- Carries the lift's gearmotor and the chain's tensioning wheel inside a mobile robot.
- Datum: x forward, y left, from the robot's middle; z from the floor.
- Frame: a side rail with its inner face at y −212 and three 6.6 mm holes at z 96, x 80, 108 and 136. Screws can only come from outside the rail.
- Right-angle reducer: shaft up at (108, −165), mounting face up at z 119; spigot 50 mm wide and 5 high, four M5 threads on a 70 mm circle at 45°. A sprocket starts at z 136. Reducer and motor weigh 3.5 kg, and the motor points to +y.
- Tensioning wheel: on an M8 bolt at y −85, to be set anywhere from x 120 to 138.
- Chain at z 153, pull up to 460 N. Its loaded run leaves the tensioning wheel, of 29 mm pitch radius, on the +y side and mostly toward +x.
- 500 a year.

Rail and reducer faces stand square to each other, so an angle joins them: a leg against the rail and a shelf over the reducer. One S235 sheet, laser cut and bent once, does both without a weld.

It is 6 mm thick. That takes in the reducer's 5 mm spigot, gives the M6 threads one diameter, and leaves 11 mm under the sprocket for the heads of the reducer's screws. The threads are in the bracket itself, since nobody can hold nuts behind the rail.

The chain pulls 57 mm above the screws: at worst 460 N × 57 mm = 26 N m. The gearmotor's 34 N, about 115 mm from the rail, adds 4 N m. The leg is 82 mm wide, and 64 mm remains between the threads, or 384 mm³. That gives 78 MPa.

The chain also twists the leg, since its loaded run leaves the tensioning wheel up to 127 + 29 = 156 mm from the rail: 460 N × 156 mm = 72 N m. That is 3 × 72 000 / (64 × 6²) = 94 MPa of shear. Together they make √(78² + 3 × 94²) = 181 MPa, under the 235 MPa at which S235 yields.

The shelf reaches to y −62, past the tensioning wheel. A 9 mm slot with 18 mm between its end centres lets the M8 bolt move over the whole range asked. The 50.3 mm bore centres the reducer, and its four screws go in from above.

The model, in FreeCAD:

```python
"""Lift bracket."""

import math
import FreeCAD as App
import Part
from FreeCAD import Vector

RAIL_Y = 212
SERVO_400 = {"spigot": 50, "pcd": 70}  # 60 mm servo flange
SPROCKET_L = 20
SPROCKET_TOP = 156
LIFT_DRIVE_AT = (108, -165)
IDLER_Y = -85
IDLER_SLOT_X = (120, 138)
ANGLE_GEAR_SHOULDER = 17
LIFT_BRACKET_X, LIFT_BRACKET_END_Y, LIFT_BRACKET_T, LIFT_BRACKET_SCREWS = (68, 150), -62, 6, [(80, 96), (108, 96), (136, 96)]
CLEAR = {3: 3.4, 4: 4.5, 5: 5.5, 6: 6.6, 8: 9, 10: 11, 12: 13.5}
DOWN = Vector(0, 0, -1)
SPROCKET_Z = SPROCKET_TOP - SPROCKET_L
LIFT_GEAR_Z = SPROCKET_Z - ANGLE_GEAR_SHOULDER


def polar(r, angle):
    return r * math.cos(math.radians(angle)), r * math.sin(math.radians(angle))


def circle(pcd, count, start=0, about=(0, 0)):
    return [(about[0] + x, about[1] + y) for x, y in (polar(pcd / 2, start + 360 * k / count) for k in range(count))]


def at(spots, z):
    return [Vector(x, y, z) for x, y in spots]


def drill(part, rows):
    """Cuts rows of holes in the part."""
    return part.cut([Part.makeCylinder(d / 2, depth, mouth, way) for d, mouths, way, depth in rows for mouth in mouths])


def folded(x, y, foot_z, top_z, end_y, t):
    """The section of a sheet with a square bend of inner radius t."""
    bend_y, bend_z = y + 2 * t, top_z - 2 * t

    def on_bend(r, angle):
        dy, dz = polar(r, angle)
        return Vector(x, bend_y + dy, bend_z + dz)

    outer = [on_bend(2 * t, angle) for angle in (180, 135, 90)]
    inner = [on_bend(t, angle) for angle in (90, 135, 180)]
    foot = [Vector(x, y + t, foot_z), Vector(x, y, foot_z)]
    end = [Vector(x, end_y, top_z), Vector(x, end_y, top_z - t)]
    return Part.Face(Part.Wire([
        Part.LineSegment(foot[1], outer[0]).toShape(),
        Part.Arc(*outer).toShape(),
        Part.LineSegment(outer[2], end[0]).toShape(),
        Part.LineSegment(end[0], end[1]).toShape(),
        Part.LineSegment(end[1], inner[0]).toShape(),
        Part.Arc(*inner).toShape(),
        Part.LineSegment(inner[2], foot[0]).toShape(),
        Part.LineSegment(foot[0], foot[1]).toShape(),
    ]))


def slot(x1, x2, y, z, width, height):
    r = width / 2
    a, b = Vector(x1, y - r, z), Vector(x2, y - r, z)
    c, d = Vector(x2, y + r, z), Vector(x1, y + r, z)
    outline = Part.Wire([
        Part.LineSegment(a, b).toShape(),
        Part.Arc(b, Vector(x2 + r, y, z), c).toShape(),
        Part.LineSegment(c, d).toShape(),
        Part.Arc(d, Vector(x1 - r, y, z), a).toShape(),
    ])
    return Part.Face(outline).extrude(Vector(0, 0, height))


ANGLE_GEAR_HOLES = circle(SERVO_400["pcd"], 4, 45, LIFT_DRIVE_AT)
# diameter, mouths, way, depth
LIFT_BRACKET_HOLES = [
    (6, [Vector(x, -RAIL_Y, z) for x, z in LIFT_BRACKET_SCREWS], Vector(0, 1, 0), LIFT_BRACKET_T),
    (CLEAR[5], at(ANGLE_GEAR_HOLES, LIFT_GEAR_Z + LIFT_BRACKET_T), DOWN, LIFT_BRACKET_T),
]

t, foot_z = LIFT_BRACKET_T, LIFT_BRACKET_SCREWS[0][1] - 12
section = folded(LIFT_BRACKET_X[0], -RAIL_Y, foot_z, LIFT_GEAR_Z + t, LIFT_BRACKET_END_Y, t)
bracket = section.extrude(Vector(LIFT_BRACKET_X[1] - LIFT_BRACKET_X[0], 0, 0))

# upright edges at the free end
corners = [
    e for e in bracket.Edges
    if abs(e.CenterOfMass.y - LIFT_BRACKET_END_Y) < 0.01 and abs(e.BoundBox.ZLength - t) < 0.01
]
bracket = bracket.makeFillet(10, corners)

spigot = Part.makeCylinder(SERVO_400["spigot"] / 2 + 0.15, t, Vector(*LIFT_DRIVE_AT, LIFT_GEAR_Z))
idler_slot = slot(*IDLER_SLOT_X, IDLER_Y, LIFT_GEAR_Z, CLEAR[8], t)
bracket = bracket.cut([spigot, idler_slot])
bracket = drill(bracket, LIFT_BRACKET_HOLES)

result = bracket
Part.show(result)
```
